The front and floor of a robot's camera head carry everything in it. Positions are forward and up from the tilt axis, at mid-width.

Below, at -115, a turned neck is held by four M5 screws on a 38 mm circle round a 20 mm hole. A hollow spindle's 19.96 mm pilot stands 6 mm up into that hole and centres the head; the cables come up its 12 mm bore. A 12 mm thick bearing plate closes each end, its outer face 78 mm from mid-width, with M4 screws at (58, 60), (80, -52), (52, -104) and (-92, -104). A 2.5 mm sheet hood covers top and back, from (45.5, 77) round to (-109, -99.5), over a 2 mm seal. A 139 mm gear wheel turns on the axis, and the cameras' hoods swing past 82 mm from mid-width. Leaning on a camera puts 39 N m through the neck. Outdoors; 150 a year.

Front wall, floor and screw bosses all run straight from end to end, so I draw them as one 6063-T6 extrusion and saw off 158 mm, which leaves 1 mm to face at each end. Machining is left for the ends and the holes.

The front wall is 4.5 mm thick and bulges to a 97 mm radius, well clear of the gear wheel. The floor is 8 mm, because it carries the neck. Leaning tips the head, and at worst one screw pulls against the one across the circle: 39 N m over 38 mm is about 1030 N, where a stainless M5 (A2-70) yields at about 6.4 kN. Round bosses, 14 mm across, give the M4 threads metal to bite in.

Each end is faced and rebated 12 mm deep, so the bearing plate drops inside a 2.5 mm skin and sits flush. The second end is cut with the shell standing on the first, which keeps both seats parallel for the tilt bearings. Top and back stay open until the hood goes on, so hands can reach the wiring.

The part in FreeCAD (millimetres):

```python
"""Head shell."""

import math
import FreeCAD as App
import Part
from FreeCAD import Vector


def polar(radius, angle):
    return radius * math.cos(math.radians(angle)), radius * math.sin(math.radians(angle))


def circle_of(diameter, count=4, start=45):
    return [polar(diameter / 2, start + 360 * k / count) for k in range(count)]


CLEAR = {2: 2.4, 3: 3.4, 4: 4.5, 5: 5.5, 6: 6.6, 8: 9}
PITCH = {2: 0.4, 3: 0.5, 4: 0.7, 5: 0.8, 6: 1, 8: 1.25, 12: 1.75}
FOAM_GAP = 2
SIDES = (-1, 1)
SPINDLE_PILOT = 20
NECK_SCREWS = circle_of(38)
HEAD_X, HEAD_FLOOR, HEAD_TOP, HEAD_BACK, HEAD_FRONT = 78, -115, 77, -109, 77
BARREL_AT, BARREL_R = (4, -9), 97
HEAD_WALL, FLOOR_T, HOOD_T, CHEEK_T, HOOD_FOOT = 4.5, 8, 2.5, 12, -99.5
HOOD_PATH = [(45.5, HEAD_TOP), (-70, HEAD_TOP, 30), (HEAD_BACK, 0, 6), (HEAD_BACK, HOOD_FOOT)]
CHEEK_SCREWS = [(58, 60), (80, -52), (52, -104), (-92, -104)]


def path(corners):
    """Lines through corners (y, z), rounded where a corner has a radius as its third number."""
    points = [Vector(0, c[0], c[1]) for c in corners]
    edges, last = [], points[0]
    for k in range(1, len(points)):
        p = points[k]
        if len(corners[k]) < 3 or not corners[k][2]:
            edges.append(Part.LineSegment(last, p).toShape())
            last = p
            continue
        radius = corners[k][2]
        a, b = (points[k - 1] - p).normalize(), (points[k + 1] - p).normalize()
        half = math.acos(a.dot(b)) / 2
        leg = radius / math.tan(half)
        start, end = p + a * leg, p + b * leg
        mid = p + (a + b).normalize() * (radius * (1 / math.sin(half) - 1))
        edges.append(Part.LineSegment(last, start).toShape())
        edges.append(Part.Arc(start, mid, end).toShape())
        last = end
    return edges


def outline(corners):
    """The face inside a closed polygon."""
    points = [Vector(0, y, z) for y, z in corners]
    return Part.Face(Part.makePolygon(points + points[:1]))


def beside(corners, gap):
    """The corners of the path that runs gap to the left of this one, which turns left all the way."""
    points = [Vector(0, c[0], c[1]) for c in corners]
    ways = [(q - p).normalize() for p, q in zip(points, points[1:])]
    out = []
    for k, (corner, p) in enumerate(zip(corners, points)):
        a, b = ways[max(k - 1, 0)], ways[min(k, len(ways) - 1)]
        q = p + Vector(0, -a.z - b.z, a.y + b.y) * (gap / (1 + a.dot(b)))
        radius = max(corner[2] - gap, 0) if len(corner) > 2 else 0
        out.append((q.y, q.z, radius))
    return out


def slab(face, start, end):
    """A face of the YZ plane, extruded from x = start to x = end."""
    return face.translated(Vector(start, 0, 0)).extrude(Vector(end - start, 0, 0))


def drill(origin, way, diameter, depth, point=False):
    """The tool for a hole from the origin along way; point: the drill's cone."""
    r = diameter / 2
    tool = Part.makeCylinder(r, depth, origin, way)
    if point:
        tool = tool.fuse(Part.makeCone(r, 0, 0.364 * r, origin + way * depth, way))
    return tool


def tapped(origin, way, size, depth):
    """Blind threads, with the core hole three pitches deeper."""
    return [
        drill(origin, way, size, depth),
        drill(origin, way, size - PITCH[size], depth + 3 * PITCH[size], point=True),
    ]


def head_profile(gap):
    """The head seen from the side, gap under its skin."""
    barrel = Vector(0, *BARREL_AT)
    r = BARREL_R - gap
    top = barrel.y + math.sqrt(r ** 2 - (HEAD_TOP - gap - barrel.z) ** 2)

    # the fillet where the barrel meets the front
    throat_y = HEAD_FRONT + 8
    throat_z = barrel.z - math.sqrt((BARREL_R + 8) ** 2 - (throat_y - barrel.y) ** 2)
    throat = Vector(0, throat_y, throat_z)
    a, b = Vector(0, -1, 0), (barrel - throat).normalize()
    start = throat + a * (8 + gap)
    mid = throat + (a + b).normalize() * (8 + gap)
    end = throat + b * (8 + gap)

    box = [(top, HEAD_TOP), *HOOD_PATH[1:3], (HEAD_BACK, HEAD_FLOOR, 13), (60, HEAD_FLOOR, 14), (HEAD_FRONT, -104, 12), (HEAD_FRONT, throat_z)]
    edges = path(beside(box, gap))
    edges.append(Part.Arc(start, mid, end).toShape())
    edges.append(Part.Arc(end, barrel + Vector(0, r, 0), Vector(0, top, HEAD_TOP - gap)).toShape())
    return Part.Face(Part.Wire(edges))


# The extruded front and floor of the head
floor = Part.makeBox(2 * HEAD_X, 300, 2 * FLOOR_T, Vector(-HEAD_X, -150, HEAD_FLOOR - FLOOR_T))
bosses = [Part.makeCylinder(7, 2 * HEAD_X, Vector(-HEAD_X, y, z), Vector(1, 0, 0)) for y, z in CHEEK_SCREWS]
hollow = slab(head_profile(HEAD_WALL), -HEAD_X, HEAD_X).cut([floor, *bosses])
hood = outline([(HOOD_PATH[0][0] + FOAM_GAP, 100), (HOOD_PATH[0][0] + FOAM_GAP, 0), (-102, -90), (-102, HOOD_FOOT - FOAM_GAP), (-120, HOOD_FOOT - FOAM_GAP), (-120, 100)])

part = slab(head_profile(0), -HEAD_X, HEAD_X)
part = part.cut(hollow)
part = part.cut(slab(hood, -HEAD_X - 1, HEAD_X + 1))

cheek = head_profile(HOOD_T)
for s in SIDES:
    part = part.cut(slab(cheek, s * HEAD_X - CHEEK_T, s * HEAD_X + CHEEK_T))
    for y, z in CHEEK_SCREWS:
        for tool in tapped(Vector(s * (HEAD_X - CHEEK_T), y, z), Vector(-s, 0, 0), 4, 9):
            part = part.cut(tool)

down = Vector(0, 0, -1)
part = part.cut(drill(Vector(0, 0, HEAD_FLOOR + FLOOR_T), down, SPINDLE_PILOT, FLOOR_T))
for x, y in NECK_SCREWS:
    part = part.cut(drill(Vector(x, y, HEAD_FLOOR + FLOOR_T), down, CLEAR[5], FLOOR_T))

result = part.removeSplitter()
Part.show(result)
```
